- One at each end of a transformer's core: it takes two legs of a four-leg sling, ties the two core clamps together and holds the end coil down. The two plates are also the front clamp's only path to earth, by way of the rear clamp.
- Datum: height from the core's underside; x outward from the ends of the coil's packing blocks; y from the middle.
- Clamps: inner faces at y = ±78, each with two 9 mm holes for M8 at x = 25.5 and 46.5, height 42.
- Upper packing blocks: 30 wide, at y = ±55, tops nominally at 354.5, give or take 2, with a 5 chamfer on the upper outer edge. They must be pressed down, and can prop this part against inward pull.
- The coil's side is 13 inside x = 0 and needs air. The case wall is at x = 66.
- Slings lean inward, mainly along x, at 45° or steeper, on 10 mm shackles. The unit weighs up to 280 kg: two opposite legs may carry it all, so 1370 N up and 1370 N inward at an eye.
- 800 a year.

The sling pulls up and inward, nearly parallel to the clamps' webs. So the plate is an upright channel whose flanges lie that way, each ending in an eye. It is 5 mm S235, laser cut, folded and painted.

The channel is 156 over its flanges, to fit between the clamps, and two bolts hold each flange. Their holes are upright slots, 14 x 9, so the plate can be pushed down until it bears on the blocks and then tightened. Paint on plate and clamps can break the front clamp's earth, so these M8 bolts have serrated flanges under both head and nut, which cut through to the steel.

Two fingers, 30 wide and 55 long, are bent inward over the blocks. The web's face meets the blocks' ends, which prop it against the inward pull.

Each eye has a 16 hole in a 20 radius: 1940 N / (2 x 12 x 5) = 16 MPa beside the hole. Its root is stressed more, so an 8 radius eases the notch there.

Between bolts and eyes the flanges narrow to 36, and a 200 x 90 window in the web lets air reach the coil.

CAD program (build123d, mm):

```python
"""Lifting plate. Upright channel between the clamps' ends, with an eye at the top of each flange. It is pressed down until its fingers bear on the end blocks,
and bolted through its slots, with serrated flanges under heads and nuts that cut the paint and earth the front clamp. Origin: the middle of the web's inner face, level with the core's underside; the fingers point to -x."""

from build123d import *

CLAMP_T = 5
CLEAR_M8 = 9
BUILD = 35
STRIP_W = 150
WINDING_H, MARGIN = 240, 10
COIL_H = WINDING_H + 2 * MARGIN
COIL_PITCH = 188
BLOCK_T = 12
LOOP_PLAY = 1
LOOP_BAND_T = 0.5
YOKE_H = 2 * BUILD + LOOP_BAND_T  # the lower yoke: the inner loops stand on their bands
WINDOW_H = COIL_H + 2 * BLOCK_T
CORE_W = 2 * COIL_PITCH + 2 * BUILD + LOOP_PLAY
LINER_T = 3
CLAMP_Y = STRIP_W / 2 + LINER_T  # the inner face of a clamp's web
CLAMP_L = 696
END_BLOCK_L = 66  # from the outer leg to the lifting plate, which it props against the slings' inward pull
PLATE_X = CORE_W / 2 + END_BLOCK_L  # the lifting plate's inner face
PLATE_W, PLATE_WINDOW, FINGER_W, FINGER_L = 130, (200, 90), 30, 55  # its two fingers hold an outer coil down
PLATE_BOLT_X, PLATE_BOLT_H, PLATE_TAB_H, PLATE_SLOT = (315, 336), 42, 38, 14
FINGER_H = YOKE_H + WINDOW_H  # the fingers' underside, above the core's
PLATE_FLANGE, PLATE_TAPER = 36, 40  # its flanges between the bolted tabs and the eyes
LIFT_HOLE, LIFT_R, LIFT_ROOT_R, LIFT_H = 16, 20, 8, FINGER_H + 12  # for 10 mm shackles
SIDES = (-1, 1)


def bent(points, t, radius=None):
    """The section of a sheet t thick whose middle line runs through the points; the inner radius is t unless one, or a list of them, is given."""
    spots = [Vector(p) for p in points]
    ways = [(b - a).normalized() for a, b in zip(spots, spots[1:])]
    radii = radius if isinstance(radius, list) else [radius or t] * len(ways)
    setbacks = [0, *((r + t / 2) * (a - b).length / (a + b).length for r, a, b in zip(radii, ways, ways[1:])), 0]
    with BuildSketch() as section:
        with BuildLine():
            faces = []
            for side in SIDES:
                shifts = [Vector(-way.Y, way.X) * side * t / 2 for way in ways]
                flats = [Line(spots[n] + shifts[n] + way * setbacks[n], spots[n + 1] + shifts[n] - way * setbacks[n + 1]) for n, way in enumerate(ways)]
                for before, after in zip(flats, flats[1:]):
                    TangentArc(before @ 1, after @ 0, tangent=before % 1)
                faces.append(flats)
            Line(*[flats[0] @ 0 for flats in faces])
            Line(*[flats[-1] @ 1 for flats in faces])
        make_face()
    return section.sketch


def trough(width, flange, t):
    """A channel on its back, which lies at 0; the flanges rise, or hang if flange is negative."""
    web, half = t / 2 if flange > 0 else -t / 2, (width - t) / 2
    return bent([(-half, flange), (-half, web), (half, web), (half, flange)], t)


middle, foot_z, root_z = CLAMP_T / 2, PLATE_BOLT_H - PLATE_TAB_H / 2, FINGER_H - 2 * CLAMP_T
tip, tab_z, neck_z = CLAMP_L / 2 - PLATE_X, foot_z + PLATE_TAB_H, root_z - LIFT_R
with BuildPart() as plate:
    extrude(Plane.XY.offset(foot_z) * Rot(Z=-90) * trough(2 * CLAMP_Y, tip, CLAMP_T), root_z - foot_z, dir=(0, 0, 1))
    with BuildSketch(Plane.XZ):
        Polygon((tip, tab_z), (tip, neck_z), (PLATE_FLANGE, neck_z - 2 * PLATE_TAPER), (PLATE_FLANGE, tab_z + PLATE_TAPER), align=None)
    extrude(amount=CLAMP_Y, both=True, mode=Mode.SUBTRACT)
    with BuildSketch(*[Plane.XZ.offset(side * (CLAMP_Y - middle)) for side in SIDES]):
        with Locations((tip - LIFT_R, LIFT_H)):
            Rectangle(2 * LIFT_R, LIFT_H - root_z, align=(Align.CENTER, Align.MAX))
            Circle(LIFT_R)
            Circle(LIFT_HOLE / 2, mode=Mode.SUBTRACT)
        with Locations((tip - 2 * LIFT_R - LIFT_ROOT_R, root_z + LIFT_ROOT_R)):
            Rectangle(LIFT_ROOT_R, LIFT_ROOT_R, align=(Align.MIN, Align.MAX))
            Circle(LIFT_ROOT_R, mode=Mode.SUBTRACT)
    extrude(amount=middle, both=True)
    with BuildSketch(Plane.YZ):
        with Locations((0, (foot_z + root_z) / 2)):
            SlotOverall(*PLATE_WINDOW, rotation=90)
    extrude(amount=CLAMP_T, mode=Mode.SUBTRACT)
    finger = bent([(middle, root_z), (middle, FINGER_H + middle), (-FINGER_L, FINGER_H + middle)], CLAMP_T)
    for side in SIDES:
        extrude(Plane.XZ.offset(side * (PLATE_W - FINGER_W) / 2) * finger, FINGER_W / 2, both=True)
    with BuildSketch(Plane.XZ):
        with Locations(*[(x - PLATE_X, PLATE_BOLT_H) for x in PLATE_BOLT_X]):
            SlotOverall(PLATE_SLOT, CLEAR_M8, rotation=90)
    extrude(amount=CLAMP_Y, both=True, mode=Mode.SUBTRACT)

result = plate.part
```
